A round 5.2 mm power lead with a PVC jacket enters a plastic case, and this piece has to hold it there. People will tug the lead, push it in and twist it. At worst the whole 1.2 kg appliance hangs from it.

Use the lead's axis and the wall's outer face as datum, positive outward. The wall is 2 mm thick and square to the lead. Its hole is 7.4 mm square with 2.2 mm corner radii. Inside, two cheeks stand 6.7 to 6.8 mm to each side of the axis, as they taper. When the case is shut, two posts stand behind, with their faces at -5.25 mm and 4.7 mm to each side. It is fitted from inside, before the case is closed. Outside it gets wet, and it should look neat. 60,000 a year.

I mould it straight onto the lead, in a TPE grade made to bond to PVC. That holds all round, needs no clamp, and is soft enough to be pushed through the hole. A common TPE would only grip the jacket, and could slip. The appliance's 12 N load the bond's 126 mm² with 0.1 MPa.

A tapered collar, 9.1 mm across at the wall, is squeezed out through the 7.4 mm hole and springs open to cover its edge. The neck is square like the hole. Behind the wall is a square flange, 13 mm across and 3 mm thick. A tug presses it on the wall: 12 N over about 117 mm² is 0.1 MPa. A twist turns it against the cheeks, which leave 0.2 to 0.3 mm a side, and a push meets the posts after 0.15 mm.

The lead lies in the parting face, so the mould opens across it. The flange's outer sides slope by 1° for that. The collar is only 3 mm long, so it guards the lead little against sharp bends. I accept this for a flat outside.

The part in build123d (millimetres):

```python
"""Cord relief. Its tapered collar is pushed out through the case's wall from inside. The flange takes the lead's pull on the wall, its twist
on two cheeks beside it, and its push on two posts behind it."""

import math
from build123d import *

WALL = 2
DRAFT = 1
RIB_DRAFT = 0.6


def both_ends(places):
    """Places, and the same turned half round."""
    return [*places, *[(-x, -y) for x, y in places]]


CORD_D = 5.2
CORD_OUT = 7.6
CORD_IN = 7
COLLAR_D = 9.1
CORD_NECK, CORD_FLANGE, CORD_FLANGE_T = (7.4, 7.4, 2.2), 13, 3  # neck and flange are square, so that the lead can't twist
CORD_BACK = -WALL - 0.1 - CORD_FLANGE_T
BASE = (Align.CENTER, Align.CENTER, Align.MIN)
CUT = Mode.SUBTRACT


def taper(height, draft=DRAFT):
    return abs(height) * math.tan(math.radians(draft))


def drafted(outline, z0, z1, draft=DRAFT, mode=Mode.ADD):
    """Extrudes an outline from z0 up or down to z1, narrowing by the draft."""
    solids = [Solid.extrude(face, (0, 0, z1 - z0)) for face in outline.faces()]
    if draft:
        neutral = Plane.XY if z1 > z0 else Plane.YX
        solids = [solid.draft(solid.faces().filter_by(Plane.XY, reverse=True), neutral, draft) for solid in solids]
    add([solid.moved(Pos(0, 0, z0)) for solid in solids], mode=mode)


def posts(places, d, z0, z1, draft=RIB_DRAFT, mode=Mode.ADD):
    """Round bosses or holes from z0 to z1: d across at z1, wider toward z0 by the draft."""
    radii = (d / 2 + taper(z1 - z0, draft), d / 2)[::1 if z1 > z0 else -1]
    with Locations(*[(x, y, min(z0, z1)) for x, y in places]):
        if draft:
            Cone(*radii, abs(z1 - z0), align=BASE, mode=mode)
        else:
            Cylinder(d / 2, abs(z1 - z0), align=BASE, mode=mode)


def holes(places, d, z0, z1):
    posts(places, d, z0, z1, 0, CUT)


def bars(places, length, width, radius=0):
    """Rectangles at (x, y, turn)."""
    with BuildSketch() as sketch:
        with Locations(*[Pos(x, y) * Rot(0, 0, turn) for x, y, turn in places]):
            RectangleRounded(length, width, radius) if radius else Rectangle(length, width)
    return sketch.sketch


def turned(corners, mode=Mode.ADD):
    """Revolves a section of (radius, z) corners about z."""
    with BuildSketch(Plane.XZ) as section:
        Polygon(*corners, align=None)
    revolve(section.sketch, Axis.Z, mode=mode)


r, back = COLLAR_D / 2, -WALL - 0.1
with BuildPart() as relief:
    turned([(0, 2.6), (3, 2.6), (3.1, 3), (3.5, 3), (3.8, 2.6), (r, 0), (0, 0)])
    drafted(bars([(0, 0, 0)], *CORD_NECK), back, 0, 0)
    with BuildSketch(Plane.XY.offset(CORD_BACK)):
        half, edge = CORD_FLANGE / 2, CORD_FLANGE / 2 - taper(CORD_FLANGE / 2)
        Polygon(*both_ends([(half, edge), (0, half), (-half, edge)]), align=None)
    extrude(amount=CORD_FLANGE_T)
    holes([(0, 0)], CORD_D, -CORD_IN, CORD_OUT)

result = relief.part
```
